Design the contact that our robot charges through. It backs onto a dock, whose sprung pins, 2 mm across, slide along the underside of a plastic shoe and come to rest on two such contacts.

Take the lead's hole in the shoe, 3.4 mm across, as datum; the lead joins the contact's back there. The pins arrive along the direction of travel and stop within 5 mm of the datum either way, and within 3 mm sideways. The shoe's flat face reaches 16 mm each way along the travel. The other contact's centre lies 24 mm to the side. The shoe is 14 mm thick and will be recessed to suit, up to 4 mm deep; the contact's face must be flush with it, with nothing for a pin to catch on.

Current is 3.5 A for two hours, in damp coal dust. Two per robot, 200 a year.

Pins slide on and stop within a small field, so a flat bar laid along the travel does the job. It is 30 × 10 mm: the width covers the 3 mm of side error and the pin's radius, and the two bars stay 14 mm apart.

Brass conducts well and cuts cleanly by laser. The section of 20 mm² carries 3.5 A at under 0.2 A/mm², so heat doesn't set the size. Nickel plating keeps the face from tarnishing in damp dust.

The screws set the thickness. An M2.5 countersunk head is about 1.6 mm high, and 2 mm of sheet sinks it flush. The two holes stand 20 mm apart, which leaves 14.4 mm of plain face between the heads, where the pins come to rest. On the way there, though, each pin crosses a screw head on the bar's middle line, and a round-tipped one would drop 0.34 mm into the head's open 1.5 mm hexagon socket and could catch. So once the screws are tight, both sockets are degreased and filled flush with hard epoxy, and the face is wiped clean before it sets. The robot docks only once it has set hard, or the pins would drag it over the face. Epoxy insulates, but it starts 9 mm from the datum and the pins stop within 5 mm, so they rest on bare nickel. To take a bar off, the epoxy has to be dug out first. Corners of 3 mm radius suit a recess cut with an ordinary end mill.

The model, in OpenSCAD:

```openscad
// Contact bar, drawn face up: its back lies at z = 0, the lead's hole is centred on the origin, and x runs along the travel.

$fn = 96;

SCREW = 2.5;
CLEARANCE = 2.9;
CONTACT_L = 30;
CONTACT_W = 10;
CONTACT_T = 2;
CONTACT_R = 3;
CONTACT_HOLES = 20;
BOTH = [-1, 1];
eps = 0.01;

module drilled(d, depth) {
    translate([0, 0, -depth - eps])
        cylinder(d = d, h = depth + 2 * eps);
}

// A 90 degree countersink or lead-in, d across at the face.
module coned(d) {
    translate([0, 0, -d / 2])
        cylinder(r1 = 0, r2 = d / 2 + eps, h = d / 2 + eps);
}

module countersunk(d, clearance, depth) {
    drilled(clearance, depth);
    coned(2.24 * d);
}

module contact_bar() {
    difference() {
        linear_extrude(CONTACT_T)
            offset(r = CONTACT_R)
                square([CONTACT_L - 2 * CONTACT_R, CONTACT_W - 2 * CONTACT_R], center = true);
        for (s = BOTH)
            translate([s * CONTACT_HOLES / 2, 0, CONTACT_T])
                countersunk(SCREW, CLEARANCE, CONTACT_T);  // the tightened screws' sockets are filled flush with epoxy, as the pins cross them
    }
}

contact_bar();
```
